Three belt axes in each machine are tensioned by drawing a sliding fork, with its idler, away from the motor. Design the fixed piece that the fork is drawn towards.

Measure x back from the idler's axis in its middle setting, y from the belt's centreline, z up from the bed.

- The fork is 14 wide and ends at x = 24.5. It must slide 4 mm back and 2 mm forward, and stay square. Its M4 thread lies at z = 12.
- The idler's flanges are 28 mm across, from z = 3 to 21, and move with it.
- The bed is 6 mm thick, with M4 threads at x = 26, y = ±11.3.
- The belt pulls the fork with 200 N.
- Room: 32 mm wide, 29 high. On one axis a wall stands at x = 34, with a 9 mm hole on the draw screw's line. There a rubber bumper also reaches over one side, from y = 10 outwards, with its underside at z = 25.5.

That makes 1,200 a year.

The piece has to guide the fork and take the pull of its screw, so it becomes a U in plan: a 5 mm back wall and two legs. It is milled from 6061 bar, 31 x 16.5 mm and 20 high.

The groove between the legs is 14.1 mm wide, 0.1 more than the fork. Its bottom lies at x = 28.5, exactly where the fork ends after its 4 mm. The groove runs straight through, so with its open side up one pass of the cutter leaves square corners.

The draw screw passes through the back wall at z = 12. Taken as a beam over the groove, the wall sees 200 x 14.1 / 4 = 705 N mm, or 11 MPa beside the hole.

One upright M4 screw holds each leg, with 2 mm of metal on both sides of its hole. Its head ends at z = 24, 1.5 mm below the bumper. The legs end at x = 17, 0.8 mm clear of the flanges when the fork is fully back.

CAD program (CadQuery, mm):

```python
"""Tension anchor. Its groove guides the fork. x runs towards the motor, so what the brief measures back from the idler is negative here."""

import cadquery as cq

BELT_H = 12
FORK_W = 14
FORK_BACK = -24.5
TAKE_UP = 4
ANCHOR_X, ANCHOR_T, ANCHOR_W, ANCHOR_H, ANCHOR_SCREW = -26, 5, 31, 20, 11.3
ANCHOR_BACK, ANCHOR_FRONT = FORK_BACK - TAKE_UP - ANCHOR_T, -17
CLEARANCE = {3: 3.4, 4: 4.5, 5: 5.5, 6: 6.6, 8: 9}
SIDES = (-1, 1)

ANCHOR_SCREWS = (
    cq.Workplane("XY")
    .pushPoints([(ANCHOR_X, side * ANCHOR_SCREW) for side in SIDES])
    .circle(CLEARANCE[4] / 2)
    .extrude(ANCHOR_H)
)
DRAW_SCREW = (
    cq.Workplane("YZ", origin=(ANCHOR_BACK, 0, BELT_H))
    .circle(CLEARANCE[4] / 2)
    .extrude(ANCHOR_T)
)
ANCHOR_GROOVE = FORK_W + 0.1

groove = cq.Workplane("XY", origin=(ANCHOR_BACK + ANCHOR_T, 0, 0)).box(
    ANCHOR_FRONT - ANCHOR_BACK - ANCHOR_T, ANCHOR_GROOVE, ANCHOR_H, centered=(False, True, False)
)

anchor = (
    cq.Workplane("XY", origin=(ANCHOR_BACK, 0, 0))
    .box(ANCHOR_FRONT - ANCHOR_BACK, ANCHOR_W, ANCHOR_H, centered=(False, True, False))
    .cut(groove)
    .cut(ANCHOR_SCREWS)
    .cut(DRAW_SCREW)
)

result = anchor
```
